At one side of a drone's camera fork, this part holds the servo that tilts the camera and one of its two bearings. With x out along the tilt axis, y aft and z up, a 6 × 13 × 5 bearing lies at x 58 to 63, and the servo at x 71 to 94, y ±10, z −9.5 to 24.5, with a 16 mm output wheel inboard and an M2 thread in its front side at x 91, z 4. The fork's plates lie at z ±5, with M2 holes at (98.5, 20) and (94.5, 34). An electronics box closes the part at x 98, with screws at z 27.8 and −20.5 and plugged leads passing near y 7, z −17.5. The camera's cage sweeps out to x 65 beyond 38 mm from the axis. A hard landing puts 18 N on the bearing and the servo reacts with 0.6 N m; 250 are needed a year.

The loads are small and the neighbours many, which suits powder-printed PA12: pocket, bearing boss, flange and fork tongue come out as one piece without a tool.

The servo slides in from outboard into a pocket with 0.25 mm of play on each side, and one side screw draws it against a pad. The box's corners stay within 33 mm of the tilt axis, inside the cage's sweep.

The boss is 18 mm across and leaves 2.5 mm round the bearing. Its seat is bored to 12.92 after printing, as a printed bore is too rough for a press fit, and a 1 mm lip behind stops the outer ring.

A tongue 10 mm high and 9 wide reaches aft between the fork's plates and takes their two bolts. The flange at x 95 to 98 carries the electronics box. Its lead opening is a slot open to the rear, so leads with plugs already on can be laid in before the box shuts them in. Small vents in front let the servo's heat out, three at x 92 and four at x 73. The pocket begins at x 70.5, so a row at x 67.5 would reach only to x 69.5 and end blind in solid material. The four are centred on z 14, which ends the top one at z 24.1, below the pocket's roof at z 24.75.

The model, in FreeCAD:

```python
"""Tilt housing."""

import FreeCAD as App
import Part
from FreeCAD import Vector

PIVOT_BEARING = (6, 13, 5, 8.2)
PIVOT_SEAT_D = PIVOT_BEARING[1] - 0.08
SERVO = (34, 20, 23)
SERVO_AXIS = 9.5
HORN_D = 16
HORN = 3
SERVO_SCREW = (4, 3)
COLLAR = 3.5
SHAFT_FLANGE = 1.5
SERVO_FACE = COLLAR + SHAFT_FLANGE + HORN  # behind the bearing
SERVO_BACK = SERVO_FACE + SERVO[2]
CASE_WALL, BOSS_D, LIP_D, LIP, HORN_ROOM_D = 2, 18, 11.4, 1, HORN_D + 1.2
TILT_X = 63
BOX_HALF, BOX_LOW, BOX_HIGH, BOX_FLANGE, BOX_JOINT = 12, -13, 31, 3, 98
BOX_VENT, BOX_VENT_PITCH, BOX_VENT_ROWS = (4, 2.2), 6, ((73, 14, 4), (92, 17, 3))  # x, z of the row's middle, count; both open into the servo's pocket
POD_HALF = 13.5
POD_LOW = -25
POD_LUG = 33
POD_SCREWS = (27.8, -20.5)
YOKE_GAP = 10
BOX_BOLTS = [(98.5, 20), (94.5, 34)]
TAPPING_CLEAR = 2.4
TAPPING_PILOT = 1.7
LEAD_IN = 0.4
M2_LOOSE = 2.4
SINTER_PLAY = 0.5
X, Y, Z = Vector(1, 0, 0), Vector(0, 1, 0), Vector(0, 0, 1)


def boss(d, start, way, length):
    return Part.makeCylinder(d / 2, length, Vector(*start), way)


def lead_in(d, mouth, way):
    """Chamfers the mouth of a bore that runs on along way."""
    return Part.makeCone(d / 2 + LEAD_IN, d / 2 - LEAD_IN, 2 * LEAD_IN, Vector(*mouth), way)


def rounded_box(x, length, half, low, high, radius):
    """A box along x with its long edges rounded."""
    box = Part.makeBox(length, 2 * half, high - low, Vector(x, -half, low))
    return box.makeFillet(radius, [e for e in box.Edges if e.BoundBox.XLength > length / 2])


def slot(a, b, width, depth):
    """A slot with its end centres at a and b, extruded by the vector depth."""
    ahead = (b - a).normalize() * (width / 2)
    side = Vector(depth).normalize().cross(ahead)
    outline = Part.Wire([
        Part.LineSegment(a - side, b - side).toShape(),
        Part.Arc(b - side, b + ahead, b + side).toShape(),
        Part.LineSegment(b + side, a + side).toShape(),
        Part.Arc(a + side, a - ahead, a - side).toShape(),
    ])
    return Part.Face(outline).extrude(depth)


def servo_room():
    """Pocket for a servo and its shaft's flange, and the seat of the bearing ahead of it."""
    width = PIVOT_BEARING[2]
    length, breadth = SERVO[0] + SINTER_PLAY, SERVO[1] + SINTER_PLAY
    middle = SERVO[0] / 2 - SERVO_AXIS
    mouth = (TILT_X - width, 0, 0)
    return [
        Part.makeBox(SERVO[2] + 10, breadth, length,
                     Vector(TILT_X + SERVO_FACE - SINTER_PLAY, -breadth / 2, middle - length / 2)),
        boss(HORN_ROOM_D, (TILT_X + SERVO_FACE, 0, 0), -X, SERVO_FACE - LIP),
        boss(LIP_D, (TILT_X + 2, 0, 0), -X, width + 2),
        boss(PIVOT_SEAT_D, mouth, X, width),
        lead_in(PIVOT_SEAT_D, mouth, X),
    ]


def tongue(bolts, root, width):
    """A bar between the yoke's plates."""
    low = -YOKE_GAP / 2
    bars = [slot(Vector(a[0], a[1], low), Vector(b[0], b[1], low), width, Z * YOKE_GAP)
            for a, b in zip([root, *bolts], bolts)]
    holes = [boss(M2_LOOSE, (x, y, low), Z, YOKE_GAP) for x, y in bolts]
    return bars[0].multiFuse(bars[1:]).removeSplitter().cut(holes)


POD_HOLE, POD_HOLE_D = (7, -17.5), 6

flange = BOX_JOINT - BOX_FLANGE
housing = rounded_box(TILT_X, flange - TILT_X, BOX_HALF, BOX_LOW, BOX_HIGH, 3)
housing = housing.multiFuse([
    rounded_box(flange, BOX_FLANGE, POD_HALF, POD_LOW, POD_LUG, 2),
    boss(BOSS_D, (TILT_X, 0, 0), -X, PIVOT_BEARING[2]),
    tongue(BOX_BOLTS, (92, 14), 9),
]).removeSplitter()
housing = housing.cut(servo_room())

# the screw draws the servo against a pad
screw = (TILT_X + SERVO_BACK - SERVO_SCREW[1], -(SERVO[1] / 2 + CASE_WALL), SERVO_SCREW[0])
housing = housing.fuse(boss(6, screw, Y, CASE_WALL)).removeSplitter()
cuts = [boss(M2_LOOSE, screw, Y, CASE_WALL)]

# rows of vents
reach = (BOX_VENT[0] - BOX_VENT[1]) / 2
for x, z, count in BOX_VENT_ROWS:
    for i in range(count):
        height = z + (i - (count - 1) / 2) * BOX_VENT_PITCH
        cuts.append(slot(Vector(x - reach, -BOX_HALF, height), Vector(x + reach, -BOX_HALF, height), BOX_VENT[1], Y * 4))

cuts.append(boss(TAPPING_PILOT, (BOX_JOINT, 0, POD_SCREWS[0]), -X, 8.5))
cuts.append(boss(TAPPING_CLEAR, (BOX_JOINT, 0, POD_SCREWS[1]), -X, BOX_FLANGE))

# the plugged leads are laid in from behind, and the box shuts them in
cuts.append(slot(Vector(flange, POD_HOLE[0], POD_HOLE[1]), Vector(flange, 2 * POD_HALF - POD_HOLE[0], POD_HOLE[1]),
                 POD_HOLE_D, X * BOX_FLANGE))

result = housing.cut(cuts).removeSplitter()
Part.show(result)
```
